- Two bevel gears stand back to back on one axis in a robot wrist and turn together. This part keeps them in line.
- Datum: z on that axis. The gears meet at z = 62.5 with a gap of 0.4 mm, and both have a ground 50 mm bore.
- Each gear has its own short pair of bearings, at z = 36 to 50 and z = 75 to 89.
- Pins between the gears carry the torque.
- Tooth forces of up to 3.7 kN at each outer end try to tilt the gears.
- Hoses pass through the middle. Separate liners of 42 mm bore end at z = 34 and z = 91.
- The second gear must slide on at assembly.
- 400 a year.

Each gear alone rests on bearings only 14 mm wide over the pair, so a tooth force at its end can tilt it. A sleeve through both bores makes one stiff shaft of the two.

It runs from z = 35 to 90, 1 mm clear of each liner. That puts about 27 mm of its 55 mm into each gear. The bore is 42 mm, the same as in the liners, so the hoses meet no narrower place. This leaves a wall of 4 mm.

C45 tube is enough, because the pins take the torque. The outside is ground to 49.98 mm: close enough to align the gears, yet free to slide. The sleeve is bonded into the first gear, and the second slips over it. Chamfers of 0.5 mm help it in and take the sharp edge off the hose way.

The model, in FreeCAD:

```python
"""Bevel sleeve."""

import FreeCAD as App
import Part
from FreeCAD import Vector

WRIST_OFFSET = 125
PLAY = 0.04
HOLLOW = 50  # the bore of both gears
LINER = {"bore": 42, "end": 34}  # the hose liners: the sleeve has their bore, and stays 1 mm clear of their ends


def ring(bore, d, z0, z1, edge=0.3):
    base = Vector(0, 0, z0)
    body = Part.makeCylinder(d / 2, z1 - z0, base).cut(Part.makeCylinder(bore / 2, z1 - z0, base))
    rims = [e for e in body.Edges if isinstance(e.Curve, Part.Circle)]
    return body.makeChamfer(edge, rims)


BEVEL_SLEEVE = ring(LINER["bore"], HOLLOW - PLAY / 2, LINER["end"] + 1, WRIST_OFFSET - LINER["end"] - 1, 0.5)  # makes one stiff shaft of the two middle bevels

result = BEVEL_SLEEVE
Part.show(result)
```
